Inside a kalimba's box, something has to hold the five screws that keep the tine clamp down. Measured from the box's head end, the screws stand at 20.5 mm, on the centre line and 25 and 47 mm either side of it. They are 3.5 mm tapping screws, pass through 4.5 mm holes in the soundboard and reach 17.8 mm below its underside, and one may pull with 540 N. The head wall's inner face is at 8 mm, and its grain runs across the box. The side walls' inner faces are 104.7 mm apart there and spread by 4° each. The back panel lies 29 mm below the soundboard. The soundboard needs backing up to the clamp's web, whose rear face is at 24.9 mm, but must vibrate freely beyond it, and it shrinks and swells across the box's width with the seasons. Yearly need: 3,000.

A teak batten, 23 mm long in the box's direction and 22 mm deep, runs across the box with its grain along its length. It is glued to the head wall, whose grain runs the same way, and lies dry under the soundboard, which can then move over it.

The screws enter across the grain. At the top the bevel leaves only 4.5 mm of wood in front of their axes, or 1.3 diameters; from 6 mm down it is 10.5 mm, or three diameters. The outer two are also only 6 mm from the block's ends. Pilots of 2.7 mm are just wider than the screws' 2.6 mm core, so that only the thread cuts into this thin wood. They go 19 mm deep, past the screw tips, and leave 3 mm of wood below. About 15 mm of full thread at 12 MPa shear holds π x 3.5 x 15 x 12 = 1,980 N against 540 N. Without the top 6 mm, behind the bevel, it is still π x 3.5 x 9 x 12 = 1,190 N.

A 6 mm bevel along the upper front edge ends the contact 25 mm from the head end. The block also stays 7 mm clear of the back.

Its ends are sawn at 4° with 0.2 mm of play, so that it seats on the head wall and does not jam in the taper.

The part in OpenSCAD (millimetres):

```openscad
/*
Anchor block, with its underside on z = 0 and the head wall toward +y.

The origin is 19.5 mm from the box's head end; BLOCK_Y and SCREW_Y count from that end, toward -y.
*/

$fn = 96;

LENGTH = 210;
FOOT_W = 149;
TAPER = 4; // degrees a side
WALL_T = 8;
// anchor block: a batten on the head wall that the screws draw up against the soundboard
BLOCK_L = 23;
BLOCK_H = 22;
BLOCK_GAP = 0.2; // clearance at each end, so that the block seats on the head wall and not in the taper
BEVEL = 6; // frees the soundboard from the bracket's web onward
HEAD_W = FOOT_W - 2 * LENGTH * tan(TAPER);
BLOCK_Y = -WALL_T - BLOCK_L / 2;
BLOCK_W = HEAD_W
    - 2 * BLOCK_Y * tan(TAPER)
    - 2 * WALL_T / cos(TAPER)
    - 2 * BLOCK_GAP;
SCREW_X = [-47, -25, 0, 25, 47];
SCREW_Y = -20.5;
PILOT_D = 2.7;
PILOT_DEPTH = 19;
eps = 0.01;

module blank() {
    foot = BLOCK_W / 2 + BLOCK_L / 2 * tan(TAPER);
    head = BLOCK_W / 2 - BLOCK_L / 2 * tan(TAPER);
    linear_extrude(BLOCK_H)
        polygon([
            [-foot, -BLOCK_L / 2],
            [foot, -BLOCK_L / 2],
            [head, BLOCK_L / 2],
            [-head, BLOCK_L / 2]
        ]);
}

// wedge along the top edge on the -y side
module bevel() {
    rotate([90, 0, 90])
        linear_extrude(BLOCK_W + BLOCK_L, center = true)
            polygon([
                [-BLOCK_L / 2 - eps, BLOCK_H - BEVEL - eps],
                [-BLOCK_L / 2 + BEVEL + eps, BLOCK_H + eps],
                [-BLOCK_L / 2 - eps, BLOCK_H + eps]
            ]);
}

module block() {
    difference() {
        blank();
        bevel();
        for (x = SCREW_X)
            translate([x, SCREW_Y - BLOCK_Y, BLOCK_H - PILOT_DEPTH])
                cylinder(d = PILOT_D, h = PILOT_DEPTH + eps);
    }
}

block();
```
